The left rear edge of an outdoor robot's body needs a rounded trim that also carries the edges of two 2 mm sheet panels, about 1.2 kg in all. The top rises rearward at 20.5° and the back falls at 43°, with a 30 mm rounding between them; measure down the back from where the two faces would meet, inward from the back's face, and sideways from the robot's middle. The panels lie flush with the face and end at 204.5 mm. Their M4 screws sit at 196 mm sideways and 70, 180, 290, 335 and 383 mm down. A 3 mm foam strip under them must be squeezed to 2 mm. A 25 mm square frame tube along the back has its outer face at 235 mm, with M5 threads 54 mm deep, at 3 and 378 mm down. The side panel begins 75 mm deep and its outside is at 245 mm; another 3 mm foam strip fills that seam. The underside crosses the face 423 mm down, at 61.5°. An upright post of the same tube, with its outer face also at 235 mm, meets the frame tube from below; the post's rear face crosses the underside 70 mm deep. Fifty a year are needed, and visitors lean on them.

Rounded outside, with a ledge, bosses and a gutter inside: this shape would need a costly mould, which 50 a year can't repay. I have it printed in PA12 powder with 3 mm walls, then smoothed and painted.

The outer edge is rounded to 18 mm. The side towards the middle stays open below the ledge and its ribs, which leaves room for the frame tube.

The ledge reaches 24.5 mm under the panels, 4 mm below the face. Five 12 mm bosses rise above it to 2 mm below the face. The panels stop on them, flush, and the foam on the ledge is squeezed to exactly 2 mm however hard the screws are turned. The bosses take threaded inserts, as the panels come off for service.

Two 16 mm bosses rest on the frame tube, so the M5 screws don't bend the outer wall. Their heads sink into 3 mm counterbores. A lip along the lower edge backs the seam's foam.

Without ribs, the trim would be too weak to lean on. A push of 300 N at one ledge boss acts 45 mm from the outer wall, on a strip of the 3 mm skin about 100 mm long: 300 × 45 / (100 × 3² / 6) = 90 MPa, and PA12 breaks at about 48 MPa. So each of the five ledge bosses has a 3 mm rib under the ledge, from the boss to the outer wall and down to 41 mm below the face. Under load the ribs rest on the frame tube, whose top lies 41.5 mm deep. The push then acts about 17 mm beyond the edge of the tube's flat top, on a rib 34 mm deep: 300 × 17 / (3 × 34² / 6) = 9 MPa. The ribs cross the bosses' holes 11 mm below the face, so the M4 screws are at most 10 mm long.

The part in CadQuery (millimetres):

```python
"""Left rear trim, where it sits on the robot: x runs rearward from the nose, z up from the ground, and the left side is -y.

BACK is the brief's datum: its x runs down the back, and its z points out of the face.
"""

import cadquery as cq
from math import cos, radians, sin, tan

SHEET = 2
TUBE = 25
WALL = 3  # printed shells
FOAM_GAP = 2
CLEAR = {3: 3.4, 4: 4.5, 5: 5.5, 6: 6.6, 8: 9, 10: 11}
HALF_WIDTH = 245
PANEL = 10
INNER = HALF_WIDTH - PANEL
SKIRT_Z, KNEE_X, RISE_ANGLE = 115, 355, 18.5
HOOD_Z = 366
HOOD_ANGLE = 20.5
APEX_X, APEX_R, BACK_ANGLE, TAIL_R = 563, 30, 43, 8
TRIM_DEPTH = 73
TRIM_EDGE = 18
TRIM_IN = 205
TRIM_OUT = 243
GAP = 0.5
LEDGE = (25, 392)
LEDGE_W = 25
LEDGE_SCREW_V = (70, 180, 290, 335, 383)
FRAME_Z = 225
FRAME_X1 = 797
FRAME_TOP = FRAME_Z + TUBE
STAY_DEPTH = 54


def line(x, z, angle, off=0):
    return x - off * sin(radians(angle)), z + off * cos(radians(angle)), angle


def along(a, distance):
    return a[0] + distance * cos(radians(a[2])), a[1] + distance * sin(radians(a[2]))


def meet(a, b):
    turn = radians(b[2])
    return along(a, ((b[0] - a[0]) * sin(turn) - (b[1] - a[1]) * cos(turn)) / sin(radians(b[2] - a[2])))


def upright(x):
    return x, 0, 90


def hood_line(off=0):
    return line(0, HOOD_Z, HOOD_ANGLE, off)


def back_line(off=0):
    return line(*meet(hood_line(), upright(APEX_X)), -BACK_ANGLE, off)


def rise_line(off=0):
    return line(KNEE_X, SKIRT_Z, RISE_ANGLE, off)


def side_prism(lines, start, end):
    """A prism between lines of the side view, from start to end left of the middle."""
    corners = [meet(a, b) for a, b in zip(lines, lines[1:] + lines[:1])]
    return cq.Workplane("XZ").workplane(offset=start).polyline(corners).close().extrude(end - start)


BACK = cq.Plane(
    origin=(back_line()[0], 0, back_line()[1]),
    xDir=(cos(radians(BACK_ANGLE)), 0, -sin(radians(BACK_ANGLE))),
    normal=(sin(radians(BACK_ANGLE)), 0, cos(radians(BACK_ANGLE))),
)
TRIM_SCREWS = [along(back_line(-STAY_DEPTH), v) for v in (3, 378)]
LEDGE_SCREWS = [(v, 9 - TRIM_IN) for v in LEDGE_SCREW_V]


def trim_body(inset):
    """The rear trim's outer body, or with an inset the room inside it."""
    seam = back_line(-TRIM_DEPTH - 2 * inset)
    body = (
        side_prism([seam, hood_line(-inset), back_line(-inset), rise_line(-40)], TRIM_IN - inset, TRIM_OUT - inset)
        .edges("|Y and >Z")
        .fillet(APEX_R - inset)
    )
    body = (
        body.faces("<Y")
        .edges()
        .filter(lambda e: BACK.toLocalCoords(e.Center()).z > -TRIM_DEPTH + 10 and e.Center().z > 350)
        .fillet(TRIM_EDGE - inset)
    )
    body = body.intersect(side_prism([seam, hood_line(9), back_line(9), rise_line(inset)], 0, HALF_WIDTH))

    # round the tail
    tip = meet(back_line(-inset), rise_line(inset))
    r, half = TAIL_R - inset, radians(BACK_ANGLE + RISE_ANGLE) / 2
    upper = along((*tip, 180 - BACK_ANGLE), r / tan(half))
    middle = along((*tip, 180 + (RISE_ANGLE - BACK_ANGLE) / 2), r / sin(half) - r)
    lower = along((*tip, 180 + RISE_ANGLE), r / tan(half))
    tail = (
        cq.Workplane("XZ")
        .moveTo(*upper)
        .lineTo(*tip)
        .lineTo(*lower)
        .threePointArc(middle, upper)
        .close()
        .extrude(HALF_WIDTH)
    )
    return body.cut(tail)


def ledge_rib(v):
    """From a ledge boss to the outer wall, seen down the back. It ends just above the frame tube, and rests on it when someone leans on the panels."""
    start, skin, wall = 14 - TRIM_IN, -TRIM_IN - 1, 1 - TRIM_OUT
    top, foot = -SHEET - FOAM_GAP - 1, GAP + TUBE / 2 - STAY_DEPTH
    r = TRIM_EDGE - 1
    return (
        cq.Workplane(cq.Plane(origin=BACK.origin, xDir=(0, 1, 0), normal=BACK.xDir))
        .workplane(offset=v - WALL / 2)
        .moveTo(start, top)
        .lineTo(skin, top)
        .lineTo(skin, -1)
        .lineTo(wall + r, -1)
        .tangentArcPoint((wall, -1 - r), relative=False)
        .lineTo(wall, foot)
        .lineTo(start, foot)
        .close()
        .extrude(WALL)
    )


def make_left_rear_trim():
    part = trim_body(0).cut(trim_body(WALL))

    # lip for the seam gasket
    part = part.union(
        side_prism(
            [back_line(-TRIM_DEPTH), hood_line(-12), back_line(WALL - TRIM_DEPTH), rise_line(1)],
            INNER + GAP,
            TRIM_OUT - 2,
        )
    )

    # clears the upright post
    part = part.cut(
        cq.Workplane("XY")
        .box(32, INNER + GAP - TRIM_IN, 50, centered=False)
        .translate((FRAME_X1 - 30, -INNER - GAP, FRAME_TOP))
    )

    # ledge and gutter under the panels
    bottom = -SHEET - FOAM_GAP - WALL
    for width, top in ((LEDGE_W, -SHEET - FOAM_GAP), (0, -SHEET)):
        part = part.union(
            cq.Workplane(BACK)
            .workplane(offset=bottom)
            .center(LEDGE[0], -TRIM_IN - WALL)
            .rect(LEDGE[1] - LEDGE[0], width + WALL, centered=False)
            .extrude(top - bottom)
        )
    for v in LEDGE_SCREW_V:
        part = part.union(ledge_rib(v))

    ledge_plane = cq.Workplane(BACK).workplane(offset=-SHEET)
    part = part.union(ledge_plane.pushPoints(LEDGE_SCREWS).circle(12 / 2).extrude(-9))
    part = part.copyWorkplane(cq.Workplane(BACK).workplane(offset=-SHEET)).pushPoints(LEDGE_SCREWS).hole(5, 9)

    part = part.union(
        cq.Workplane("XZ", origin=(0, 1 - TRIM_OUT, 0))
        .pushPoints(TRIM_SCREWS)
        .circle(16 / 2)
        .extrude(-(TRIM_OUT - INNER - 1))
    )
    return (
        part.copyWorkplane(cq.Workplane("XZ", origin=(0, -TRIM_OUT, 0)))
        .pushPoints(TRIM_SCREWS)
        .cboreHole(CLEAR[5], 11, 3, TRIM_OUT - INNER)
    )


result = make_left_rear_trim()
```
